A lamp's head is held by friction: a wing knob draws two steel plates together on a pair of plastic bearings. We need the M5 tie between them. The plates are 1.5 mm thick with 5.2 mm square holes, and their outer faces are 19.6 mm apart. Next come a 1.2 mm spring washer and the knob, which has an M5 insert 8 mm deep and 2 mm of free depth behind it. The bearings turn on the tie, and a grooved spindle rests against its middle. The knob is set by hand to as much as 1,000 N, and only one hand is free. Dry indoor use, 20,000 a year.

With one hand on the knob, the bolt has to hold itself still. A 5 mm square neck under the head sits in the near plate's square hole. It is 1.4 mm long, less than the plate's 1.5, so it never touches the bearing behind.

The length is 28 mm: 19.6 across the plates, 1.2 for the washer, and 7.2 in the knob's 8 mm insert. The 2 mm behind the insert leave room as the bearings are squeezed. The thread covers the last 10 mm and begins 0.1 mm short of the far plate, so bearings and spindle turn on smooth shank.

At 1,000 N the thread's 14.2 mm² carry 70 MPa, so plain cold-heading steel C10C will do. Head and neck are upset from wire, the thread is rolled, and the bolt is zinc-plated. The low round head, 8.5 mm across, has no edge to catch a sleeve.

The model, in CadQuery:

```python
"""Neck bolt."""

import cadquery as cq

KNOB_BOLT_D = 5
BOLT_HEAD_D, BOLT_HEAD, BOLT_CROWN, BOLT_NECK = 8.5, 2, 1.2, 1.4
NECK_BOLT = 28
BOLT_POINT = 0.5
d = KNOB_BOLT_D
long = NECK_BOLT

head = (
    cq.Workplane("XY")
    .circle(BOLT_HEAD_D / 2)
    .extrude(BOLT_HEAD)
    .faces(">Z")
    .edges()
    .fillet(BOLT_CROWN)
)
neck = cq.Workplane("XY").workplane(offset=-BOLT_NECK).rect(d, d).extrude(BOLT_NECK)
shank = (
    cq.Workplane("XY")
    .workplane(offset=-long)
    .circle(d / 2)
    .extrude(long)
    .faces("<Z")
    .edges()
    .chamfer(BOLT_POINT)
)

result = head.union(neck).union(shank)
```
